- Closes the free end of a floor robot's brush roller and carries it in a ball bearing at 1,200 rpm.
- Datum: the end face of the roller's core, z outward.
- Core: 16 mm across. Its bore is 12.6 mm with one flat, 11.6 mm across, and narrows inward by 0.55 degrees a side. The joint is permanent. One of a robot's two cores wears a moulded-on sleeve, 18.4 mm across and flush with the end face.
- Bearing: 4 mm bore, 9 mm outside, from z 3 to z 7. Its inner ring is 5.6 mm across at the face.
- The bearing's holder has its face at z 2.5 and doesn't turn.
- The owner pulls the roller out of the bearing by hand to clean it, and finds the bore again without looking.
- Hair and wet dust must be kept from the joint and the bearing.
- Radial load: 3.2 N at most.
- 600,000 a year, two per robot.

One end is pressed in for good and the other slides out every week. Acetal suits both: it is tough enough to press, slides on steel and hardly swells in the wet. The plug is injection moulded, parted under its flange.

The spigot is 8 mm long and 0.05 mm larger than the bore, with the same flat and taper, so it tightens as it goes in. It is hollow, which keeps the walls even.

A flange 19.8 mm across and 2 mm thick covers the joint. It overhangs the sleeve by 0.7 mm and the bare core by 1.9 mm, so hair is held back on both. A flange of 17.4 mm would do for the bare core only: on the sleeved one it would end 0.5 mm below the sleeve, and no lip would keep hair from sliding off toward the bearing. The flange stays 0.5 mm off the holder. A 5.4 mm shoulder then meets only the bearing's inner ring.

The journal is 3.96 mm, so it leaves the 4 mm bore by hand, and its tapered tip finds the way back. With 3.2 N at 2 mm from the shoulder, and a 1.5 mm hole through it, it sees about 1 MPa.

The part in build123d (millimetres):

```python
"""Bearing plug."""

from build123d import *

DRAFT = 0.6
SLEEVE_R = 9.2  # the sleeved core, the thicker of the two
STEEL = []  # each hollow of a moulding, with the way in which the mould's steel draws out of it


def disc(at, d):
    return Face(Wire.make_circle(d / 2, Plane((at[0], at[1], 0))))


def polygon(points):
    """A face through (x, y) or (x, y, corner radius)."""
    area = sum(a[0] * b[1] - a[1] * b[0] for a, b in zip(points, [*points[1:], points[0]]))
    face = Face(Wire.make_polygon([p[:2] for p in (points if area > 0 else points[::-1])]))
    for x, y, r in (p for p in points if len(p) > 2 and p[2]):
        face = face.fillet_2d(r, [face.vertices().sort_by_distance((x, y, 0))[0]])
    return face


def rect(x0, x1, y0, y1, r=0):
    return polygon([(x0, y0, r), (x1, y0, r), (x1, y1, r), (x0, y1, r)])


def flatted(d, across):
    """A round with one flat."""
    return disc((0, 0), d) & rect(-d, across - d / 2, -d, d)


def prisms(outline, start, end, draft=DRAFT, on=Plane.XY, r=0):
    """Solids that have the outline at start and narrow toward end by the draft; r rounds their edges at end."""
    way, solids = on.z_dir * (end - start), []
    for face in [f for o in (outline if isinstance(outline, list) else [outline]) for f in o.faces()]:
        solid = Solid.extrude(on.offset(start) * face, way)
        walls = [f for f in solid.faces() if abs(f.normal_at().dot(on.z_dir)) < 0.5]
        solid = solid.draft(walls, Plane(on.offset(start).origin, z_dir=way), draft) if draft else solid
        solids.append(solid.fillet(r, solid.faces().sort_by(Axis(on.origin, way))[-1].edges()) if r else solid)
    return solids


def turned(profile, at=(0, 0)):
    """A solid of revolution about z from (r, z) or (r, z, corner radius); its seam lies in front."""
    return Pos(at[0], at[1]) * Solid.revolve(Plane.YZ * polygon(profile), 360, Axis.Z)


def grow(outline, start, end, draft=DRAFT, on=Plane.XY, r=0):
    """Extrudes a wall, rib or boss, narrowing from start to end."""
    add(prisms(outline, start, end, draft, on, r))


def hollow(solids, draws):
    """Takes solids out of the part; draws is the way in which the steel leaves them."""
    add(solids, mode=Mode.SUBTRACT)
    STEEL.append((Vector(draws).normalized(), solids))


def sink(outline, start, end, draft=DRAFT, on=Plane.XY, r=0):
    """Extrudes a pocket or hole, entering at start and narrowing to end."""
    hollow(prisms(outline, start, end, draft, on, r), on.z_dir * (start - end))


CORE_BORE = (12.6, 11.6)


def roller_plug():
    """Features of a plug: flatted spigot, and the flange that keeps hair out."""
    grow(flatted(CORE_BORE[0] + 0.05, CORE_BORE[1] + 0.05), 0, -8, 0.55)
    grow(disc((0, 0), 2 * SLEEVE_R + 1.4), 0, 2, 1)
    sink(disc((0, 0), 7.6), -8, 0, 1)


with BuildPart() as plug:
    roller_plug()
    add(turned([(0, 2), (2.7, 2), (2.7, 3), (1.98, 3), (1.98, 6.4), (1.6, 7), (0, 7)]))  # slips out of its bearing by hand
    sink(disc((0, 0), 1.5), 0, 7, 0)

result = plug.part
```
